- Anchors a cable conduit on the side of a robot's tilting head, and keeps the housing of a rotary feed-through from turning with the tool.
- Datum, mm: tilt axis; x toward the tool, z up, distances outward from the head's flat side cover.
- Cover: M4 screws at (50, -31) and (96, -19).
- Feed-through housing: M4 thread at (151, -24), level with the cover.
- Conduit: an M25 gland at (100, 12), pointing straight outward. Its thread is 11 long and takes a 5 mm locknut behind the sheet, where its cable and hose must also turn forward.
- The conduit pulls and twists as the head tilts ±125 degrees.
- Both cover screws must be reachable with the bracket in place.
- Mist and dust. 1,500 a year.

The gland needs open space behind it, while the feed-through needs a fixing flat on the cover. A channel provides both: one leg lies on the cover, and the other stands parallel to it with 35 mm between them. That is room for the locknut and for the cable to turn.

It is laser-cut from 3 mm DC01, bent twice at a 3 mm inside radius, and painted, as bare DC01 would rust in the mist. The channel is 46 mm wide, and the outer leg has a 25.5 mm hole for the gland.

The inner leg widens into a tongue that runs from x = 42 to 159. It takes both cover screws and reaches the feed-through's thread, so the housing is held directly from the head and not through the bends.

The outer leg hides the screw at (96, -19), so a 10 mm hole there lets a driver through. The other two screws lie outside the channel's width.

The model, in CadQuery:

```python
"""Conduit plate. A channel on the head's gear cover. Its outer leg holds the conduit's gland, and the tongue of its inner leg keeps the feed-through's housing from turning.
x and z are measured from the tilt axis. The cover's face lies at y = -84.5, and outward is -y"""

import cadquery as cq

CLEARANCE = {3: 3.4, 4: 4.5, 5: 5.5, 6: 6.6, 8: 9, 10: 11, 12: 13.5, 16: 17.5, 20: 22}  # ISO 273
RIGHT_EAR = (-76, -48)
EAR_COVER = 8
EAR_GASKET = 0.5
EAR_SCREWS = [(-31, 0), (0, 31), (0, -31), (50, 31), (50, -31), (96, 19), (96, -19)]
SWIVEL_LUG = (151, -24)
CONDUIT_END, CONDUIT_Y, CONDUIT_SHEET, CONDUIT_WEB = (100, 12), -124, 3, -50

COVER_FACE = RIGHT_EAR[0] - EAR_GASKET - EAR_COVER
CONDUIT_PLATE_HOLES = EAR_SCREWS[4::2]  # it shares two of the gear cover's screws

WIDTH = 46
INNER_TOP, OUTER_TOP = -13, CONDUIT_END[1] + 24
half = CONDUIT_SHEET / 2

# Sheet bent at an inside radius of one thickness
r_in, r_out = CONDUIT_SHEET, 2 * CONDUIT_SHEET
channel = (
    cq.Workplane("YZ", origin=(CONDUIT_END[0] - WIDTH / 2, 0, 0))
    .moveTo(COVER_FACE, INNER_TOP)
    .lineTo(COVER_FACE - CONDUIT_SHEET, INNER_TOP)
    .lineTo(COVER_FACE - CONDUIT_SHEET, CONDUIT_WEB + half + r_in)
    .tangentArcPoint((-r_in, -r_in))
    .lineTo(CONDUIT_Y + half + r_in, CONDUIT_WEB + half)
    .tangentArcPoint((-r_in, r_in))
    .lineTo(CONDUIT_Y + half, OUTER_TOP)
    .lineTo(CONDUIT_Y - half, OUTER_TOP)
    .lineTo(CONDUIT_Y - half, CONDUIT_WEB - half + r_out)
    .tangentArcPoint((r_out, -r_out))
    .lineTo(COVER_FACE - r_out, CONDUIT_WEB - half)
    .tangentArcPoint((r_out, r_out))
    .close()
    .extrude(WIDTH)
)

inner_leg = cq.Workplane("XZ", origin=(0, COVER_FACE, 0))
outer_leg = cq.Workplane("XZ", origin=(0, CONDUIT_Y + half, 0))

x0, x1 = CONDUIT_PLATE_HOLES[0][0] - 8, SWIVEL_LUG[0] + 8
z0, z1 = -37, INNER_TOP
tongue = (
    inner_leg.moveTo((x0 + x1) / 2, (z0 + z1) / 2)
    .rect(x1 - x0, z1 - z0)
    .extrude(CONDUIT_SHEET)
    .edges("|Y").fillet(4)
)

screws = (
    inner_leg.pushPoints([*CONDUIT_PLATE_HOLES, SWIVEL_LUG])
    .circle(CLEARANCE[4] / 2)
    .extrude(CONDUIT_SHEET)
)
gland = outer_leg.pushPoints([CONDUIT_END]).circle(25.5 / 2).extrude(CONDUIT_SHEET)
driver = outer_leg.pushPoints(CONDUIT_PLATE_HOLES[1:]).circle(10 / 2).extrude(CONDUIT_SHEET)  # for the driver

result = channel.union(tongue).cut(screws).cut(gland).cut(driver)
```
